Please design the wall that closes the rear of the vehicle's aluminium tub; 60 a year. Sizes in mm, x from the centreline, z from the ground.

The keel is ±126 wide from z 130 to 300. Each tub side then runs through (215, 300), (215, 378), (300, 438), (351, 438), (366.5, 473) and (366.5, 535). The hood's inside above runs through (368, 535), (368, 678), (322, 743) and (116, 761), and seals on your edge with 6 mm foam tape. A roof frame touches your front face: legs from x 312.5 to 337.5, top bar from z 722 to 747, and between them bends of 75 mm radius on the tube's centreline.

A removable panel behind seals on your wall with 2 mm foam tape and takes eight M6 screws at x ±85 and ±250, z 502 and 710. Its instruments reach forward within x ±285, z 537 to 676. An electronics deck 408 wide and 133 high must come out here. Two 22 mm sensors sit at (±90, 420).

Loads: 300 N pushed on the panel, and a 1,700 N tow pull in line with a keel wall at z 200. Dust and spray outside.

The wall has to close the tub, yet let instruments and a loaded deck through. I cut it flat from 2.5 mm 5052 sheet by laser, for welding to the tub, and powder coat it afterwards. No folds are needed, because tub and roof frame stiffen its edges.

The hatch is 590 × 172 mm with 15 mm corners, centred at z 606. It clears the instruments by 10 mm at each side and the 133 mm high deck by 39 mm. It also leaves 17.5 mm to the frame's legs, 30 mm to its top bar and 12.8 mm to the bends between them, so a solid rim backs the panel when someone strikes it.

Above the tub the edge stands 4.3 mm inside the hood, which squeezes the 6 mm tape by 28 %. Eight 9 mm holes take M6 rivet nuts, since the sheet is too thin to tap. Their 1.5 mm heads set the panel's distance, which squeezes its 2 mm tape round the hatch by 25 %. The sensors get 22.3 mm holes. The tow pull enters in line with the keel's wall, so it hardly bends the sheet.

The part in FreeCAD (millimetres):

```python
"""Rear bulkhead."""

import FreeCAD as App
import Part
from FreeCAD import Vector

SIDES = (-1, 1)  # right, left
Y = Vector(0, 1, 0)
RIVET_NUTS, RIVET_HEAD = {6: (9, 13, 11.2, 6.5), 8: (11, 16, 12.9, 8)}, 1.5  # flat head: hole, head, depth once set, thread; the head's height
TAPE_GAP = 4.3
HALF_W = 368
WAIST = Vector(HALF_W, -195, 678)  # where the hood's side turns inward; only its z is used here
SHOULDER = Vector(322, -215, 743)
CROWN_X, CROWN_Z = 116, 761
PLATE = 2.5
TUB_REAR = 537
KEEL_X, KEEL_Z, WING_Z, TUB_X, SHELF_Z, LIP_X, LIP_Z = 126, 130, 300, 215, 438, HALF_W - RIVET_HEAD, 535
TUB_SECTION = [(TUB_X, WING_Z), (TUB_X, 378), (300, SHELF_Z), (351, SHELF_Z), (LIP_X, 473)]
PANEL_SCREWS = [(side * x, z) for side in SIDES for x in (85, 250) for z in (502, 710)]
HATCH_W, HATCH_H, HATCH_R, HATCH_Z = 590, 172, 15, 606
PANEL_HOLE = 22.3  # IEC 60947-5-1
SONARS_X = (-90, 90)
SONAR_Z = 420


def other(p):
    """The same corner on the other side of the vehicle."""
    return Vector(-p.x, p.y, p.z)


def whole(half):
    """A facet across the middle, from the corners of its left half."""
    return [Vector(*c) for c in half] + [other(Vector(*c)) for c in reversed(half)]


def inset(line, distance):
    """A line of corners in a plane, moved to its left."""
    points = [complex(*corner) for corner in line]
    left = [1j * (b - a) / abs(b - a) for a, b in zip(points, points[1:])]
    shifts = [left[0], *((u + v) / (1 + (u.conjugate() * v).real) for u, v in zip(left, left[1:])), left[-1]]
    return [(p.real, p.imag) for p in (point + shift * distance for point, shift in zip(points, shifts))]


def pierce(sheet, places, d, reach=4):
    """Holes through a sheet."""
    return sheet.cut([Part.makeCylinder(d / 2, 2 * reach, place - Y * reach, Y) for place in places])


def window(sheet, place, width, height, radius, reach=4):
    """An opening with round corners through a sheet."""
    opening = Part.makeBox(width, 2 * reach, height, place - Vector(width / 2, reach, height / 2))
    corners = [e for e in opening.Edges if e.BoundBox.YLength > reach]
    return sheet.cut(opening.makeFillet(radius, corners))


ROOF = [(HALF_W, WAIST.z), (SHOULDER.x, SHOULDER.z), (CROWN_X, CROWN_Z)]
ARCH = [(side * x, z) for side in (1, -1) for x, z in [(HALF_W, LIP_Z), *ROOF][::side]]  # the hood's inside above the tub's lips
SONARS = [Vector(x, TUB_REAR + PLATE, SONAR_Z) for x in SONARS_X]

outline = [(KEEL_X, KEEL_Z), (KEEL_X, WING_Z), *TUB_SECTION, (LIP_X, LIP_Z), *inset(ARCH, TAPE_GAP)[: len(ARCH) // 2]]
corners = whole([(x, TUB_REAR, z) for x, z in outline])

# it frames the hatch, and backs the rear panel when someone strikes it
bulkhead = Part.Face(Part.makePolygon(corners + corners[:1])).extrude(Y * PLATE)
bulkhead = window(bulkhead, Vector(0, TUB_REAR, HATCH_Z), HATCH_W, HATCH_H, HATCH_R)
bulkhead = pierce(bulkhead, [Vector(x, TUB_REAR, z) for x, z in PANEL_SCREWS], RIVET_NUTS[6][0])
bulkhead = pierce(bulkhead, SONARS, PANEL_HOLE)

result = bulkhead
Part.show(result)
```
